A motor's holding brake gets its 24 V, 0.37 A through a small socket on the side of an aluminium housing; this note covers its plastic body. Heights are from the housing's seat, outward positive.

The seat has a pocket 9.4 x 11.6 mm with 2.2 mm corners, 1.2 mm deep. In its floor a 9 mm recess, 1.2 mm deep, holds an O-ring 6 x 1.5, and a 6 mm hole leads inward. A screwed plate 1.5 mm thick lies on the seat, with an opening of 7.6 x 9.8 mm. Two flat contacts, 1.5 x 0.6 mm, stand 3 mm apart along the longer side. They run from -10.4 to +6 mm, with ears from -0.3 to +0.9 mm. Inside, a receptacle's face is at -6.4 mm. The plug must not go in reversed, and fingers should not reach the contacts. IP67 with the plug in, up to 120 °C, 20,000 a year.

The plate and the O-ring suggest the shape: a foot clamped between them, a tower outward and a stem inward. I mould it in one piece round its contacts, in glass-filled, flame-retardant PBT.

The foot is 9.2 x 10.8 mm and 1.2 mm thick, flush with the seat, so the plate bears on it and holds it on the O-ring, squeezed from 1.5 to 1.2 mm. The tower, 7.4 x 9.6 mm, passes through the plate with 0.1 mm to spare on each side. It ends at 7.6 mm, 1.6 mm above the contacts. Its mouth has two corners of 1.4 mm radius on one side and two of 0.4 mm on the other, which key the plug.

The foot itself is not keyed: turned by 180° it fits the pocket just as well, and the plug would then go in reversed. So I have the socket set in with a tool shaped like the plug, which takes it one way only, on a fixture that holds tool and housing the same way round every time: the mouth's two large corners lie toward the motor's output shaft. Once in, the pocket keeps the foot from turning.

The stem, 3.4 x 5.4 mm, insulates the tails through the hole and stops 0.4 mm before the receptacle.

A gate vestige on the foot could jam in the pocket. It sits on a 0.6 mm flat, 0.7 mm from the wall and hidden under the plate.

CAD program (build123d, mm):

```python
"""Brake socket."""

from build123d import *

GATE_FLAT = 0.6  # taken off one end of the foot: room for the gate's vestige
CONTACT_T = 0.6
TAB_W = 1.5
TOWER, TOWER_R, TOWER_WALL = (7.4, 9.6, 7.6), 1, 1.2
TOWER_FOOT = (9.4, 11.6, 1.2)
TOWER_FOOT_R = 2.2
TOWER_FLOOR = 1.8
PIN_PITCH, PIN_TOP, PIN_TAIL, PIN_EARS = 3, 6, 10.4, (-0.3, 0.9)
STEM, STEM_R = (3.4, 5.4, 6), 1.5  # carries the tails through the housing's wall
PIN_ROWS = [PIN_PITCH / 2, -PIN_PITCH / 2]


def level(z):
    return Plane.XY.offset(z)


def outline(corners, plane=Plane.XY):
    """A sketch through corners (x, y) or (x, y, radius)."""
    twice_area = sum(a[0] * b[1] - a[1] * b[0] for a, b in zip(corners, [*corners[1:], corners[0]]))
    with BuildSketch(plane) as sketch:
        Polygon(*[corner[:2] for corner in corners[::1 if twice_area > 0 else -1]], align=None)
        for radius in sorted({corner[2] for corner in corners if len(corner) > 2}):
            places = [Vector(corner[:2]) for corner in corners if corner[2:] == (radius,)]
            fillet([v for v in sketch.vertices() if any((Vector(v) - p).length < 1e-4 for p in places)], radius)
    return sketch.sketch


def oblongs(width, height, radius=0, places=((0, 0),), plane=Plane.XY):
    with BuildSketch(plane) as sketch:
        with Locations(*places):
            if radius:
                RectangleRounded(width, height, radius)
            else:
                Rectangle(width, height)
    return sketch.sketch


UPRIGHT = Rot(90, 0, 0) * Pos(0, 0, -CONTACT_T / 2)


def in_rows(contact, rows):
    """The contacts as they stand in their socket, which is moulded round them."""
    return [Pos(0, y) * UPRIGHT * contact for y in rows]


FOOT_FLAT = TOWER_FOOT[1] / 2 - 0.1 - GATE_FLAT


def make_brake_contact():
    """A tab at each end, and two ears that anchor it in the moulding; flat, with Y out of the socket."""
    r, edge = CONTACT_T / 2, TAB_W / 2
    side = [(edge, -PIN_TAIL, 2 * r), (edge, PIN_EARS[0]), *[(TAB_W, z, r) for z in PIN_EARS], (edge, PIN_EARS[1]), (edge, PIN_TOP, 2 * r)]
    with BuildPart() as contact:
        extrude(outline([*side, *[(-x, *rest) for x, *rest in side[::-1]]]), CONTACT_T)
    return contact.part


mouth, contacts = [size - 2 * TOWER_WALL for size in TOWER[:2]], in_rows(make_brake_contact(), PIN_ROWS)
with BuildPart() as socket:
    extrude(oblongs(TOWER_FOOT[0] - 0.2, TOWER_FOOT[1] - 0.2, TOWER_FOOT_R), -TOWER_FOOT[2])
    # Flat for the gate, under the socket plate and outside the O-ring
    split(bisect_by=Plane.ZX.offset(FOOT_FLAT), keep=Keep.BOTTOM)
    extrude(oblongs(*TOWER[:2], TOWER_R), TOWER[2], taper=0.7)
    extrude(oblongs(*STEM[:2], STEM_R), -STEM[2], taper=0.7)
    # Two large corners, toward the output shaft, key the plug and the tool that sets the socket in
    w, h = mouth[0] / 2, mouth[1] / 2
    extrude(outline([(w, h, 0.4), (-w, h, 1.4), (-w, -h, 1.4), (w, -h, 0.4)], level(TOWER[2])), TOWER_FLOOR - TOWER[2], taper=0.7, mode=Mode.SUBTRACT)
    add(contacts, mode=Mode.SUBTRACT)

result = socket.part
```
